Four of these join the legs of a spraying drone to its side beams, which makes 40,000 a year. Taking the middle of the beam's 40 mm high outer face as datum (y outward, z up), the beam has M5 clearance holes at z = ±13. The leg is a 22 mm tube whose axis passes y = 5, z = −24 and runs down and outward at 8° from vertical; its top ends 5 mm below that point, and a 4.2 mm hole runs through it from the outer to the inner side, 36 mm below that point. In a hard landing on one side the ground pushes up with 762 N, 68 mm outward from the beam's face. Mud, fertiliser and daily hosing are normal.

The awkward part is the 8° between a flat beam and a round leg. A casting holds that angle for good, and at 40,000 a year die casting in A380 beats welding or milling it. Paint protects it from fertiliser.

A 12 mm plate, 23 mm wide, lies on the beam. The landing force turns it about its top edge with 762 N × 68 mm = 52 N m, which puts about 1.5 kN into the lower M5 bolt. A 6 mm plate would break under it: at that bolt's hole 762 N × 65 mm = 50 N m would bend a section of 17.5 × 6 mm to about 470 MPa, and A380 yields at about 160 MPa and breaks at about 320 MPa. At 12 mm it is 762 N × 62 mm = 47 N m on 17.5 × 12 mm, about 112 MPa. Pores in so thick a casting gather in its middle, where bending loads it least. Plate, 20 mm deep beam and 6.2 mm lock nut take 38.2 mm, so the frame's designer is asked for M5 × 40 bolts here instead of M5 × 35. As cast, the plate's back falls away by 0.16 mm from the middle to each edge, for draft, and would rock on the beam: it has 0.5 mm of stock and is milled flat before the seat is painted.

The sleeve grips 47 mm of the leg. Its bore starts at 22.3 mm and opens to 23.2 mm at the mouth, so that the slide can be pulled and the tube goes in easily. A start at 22.06 mm would be too tight for a painted casting: a coat of 0.06 mm would stop the tube about 3 mm short, where the cross holes no longer meet. At 22.3 mm the same coat leaves 0.18 mm of play. The wall is about 3 mm. A 4.5 mm cross hole takes an M4 bolt, which keeps the leg from dropping out in flight; on landing the tube's end bears on the closed top of the bore.

The part in FreeCAD (millimetres):

```python
"""Leg seat."""

import math
import FreeCAD as App
import Part
from FreeCAD import Vector

X, Y, Z = Vector(1, 0, 0), Vector(0, 1, 0), Vector(0, 0, 1)
CLEAR = {4: 4.5, 5: 5.5}
STOCK = 0.5  # left on a casting where it is machined
BEAM_H = 40
BOLT_PAIR = (-13, 13)
LEG_D = 22
LEG_LEAN = 8
SEAT_AT, SEAT_PLATE, SEAT_LENGTH = (5, -24), 12, 52  # the top of the seat's sleeve, from the middle of the beam's outer face
TEE_D = 28.5
TEE_PAD = 14.5
SEAT_AXIS = App.Placement(Vector(0, *SEAT_AT), App.Rotation(X, LEG_LEAN))
PLANE_YZ = App.Placement(Vector(), App.Rotation(Vector(1, 1, 1), 120))
# at, along, diameter, depth
SEAT_HOLES = [
    *[(Vector(0, SEAT_PLATE, z), -Y, CLEAR[5], SEAT_PLATE + 1) for z in BOLT_PAIR],
    (SEAT_AXIS.multVec(Vector(0, TEE_PAD, -36)), SEAT_AXIS.Rotation.multVec(-Y), CLEAR[4], 2 * TEE_PAD + 1),
]


def corners(points):
    """Each corner (x, y, radius) of an outline with the directions in and out."""
    spots = [Vector(p[0], p[1], 0) for p in points]
    for k, p in enumerate(spots):
        a = (p - spots[k - 1]).normalize()
        b = (spots[(k + 1) % len(spots)] - p).normalize()
        yield p, a, b, points[k][2]


def inset(points, by):
    """The outline moved inward, with its corner radii following."""
    way = math.copysign(1, sum(a[0] * b[1] - a[1] * b[0] for a, b in zip(points, [*points[1:], points[0]])))
    moved = []
    for p, a, b, r in corners(points):
        q = p + Z.cross(a + b) * (way * by / (1 + a.dot(b)))
        moved.append((q.x, q.y, r and max(r - by * math.copysign(1, way * a.cross(b).z), 0.4)))
    return moved


def outline(points, height):
    """A closed wire through corners (x, y, radius)."""
    turns, edges = [], []
    for p, a, b, r in corners(points):
        p = p + Z * height
        half = math.acos(max(-1, min(1, a.dot(b)))) / 2
        run = r * math.tan(half)
        mid = p + (b - a).normalize() * (r / math.cos(half) - r) if r else None
        turns.append((p - a * run, mid, p + b * run))
    for (start, mid, end), following in zip(turns, [*turns[1:], turns[0]]):
        if mid is not None:
            edges.append(Part.Arc(start, mid, end).toShape())
        edges.append(Part.LineSegment(end, following[0]).toShape())
    return Part.Wire(edges)


def lean(length, angle):
    return abs(length) * math.tan(math.radians(angle))


def parted(points, half, angle, plane):
    """An extrusion to both sides of its parting plane, drafted away from it."""
    small = inset(points, lean(half, angle))
    levels = [(-half, small), (0, points), (half, small)]
    solid = Part.makeLoft([outline(p, z) for z, p in levels], True, True)
    return solid.transformed(plane.toMatrix())


def revolved(profile):
    """A body of revolution through points (radius, height)."""
    points = [Vector(r, 0, z) for r, z in profile]
    return Part.Face(Part.makePolygon([*points, points[0]])).revolve(Vector(), Z, 360)


def drill(shape, holes):
    """Drilled through holes."""
    for at, along, d, depth in holes:
        shape = shape.cut(Part.makeCylinder(d / 2, depth + 0.2, at - along * 0.2, along))
    return shape


def seat_core():
    """The slide that forms the leg's bore, with room for paint."""
    core = revolved([
        (0, -5), (LEG_D / 2 + 0.15, -5), (LEG_D / 2 + 0.6, -SEAT_LENGTH),
        (18, -SEAT_LENGTH), (18, -SEAT_LENGTH - 50), (0, -SEAT_LENGTH - 50),
    ])
    return core.transformed(SEAT_AXIS.toMatrix())


def seat_casting():
    r = TEE_D / 2
    sleeve = revolved([
        (0, 0), (r - 2, -1), (r, -3), (r, -28),
        (TEE_PAD, -30), (TEE_PAD, -SEAT_LENGTH), (0, -SEAT_LENGTH),
    ])
    # the seam is turned to lie under the plate at the top
    sleeve = sleeve.rotated(Vector(), Z, 30).transformed(SEAT_AXIS.toMatrix())
    plate = parted([
        (-STOCK, SEAT_AT[1] - 4, 0),
        (SEAT_PLATE + 1.5, SEAT_AT[1] - 2.5, 0),
        (SEAT_PLATE, SEAT_AT[1] + 5, 3),
        (SEAT_PLATE, BEAM_H / 2, 2),
        (-STOCK, BEAM_H / 2, 0),
    ], 11.5, 0.8, PLANE_YZ)
    return sleeve.fuse(plate).removeSplitter().cut(seat_core())


part = seat_casting()
low, top = SEAT_AT[1] + 1, BEAM_H / 2 + 1  # the plate's back is milled flat, from just over the sleeve
part = part.cut(Part.makeBox(24, 2 * STOCK, top - low, Vector(-12, -2 * STOCK, low)))
part = drill(part, SEAT_HOLES)

result = part.removeSplitter()
Part.show(result)
```
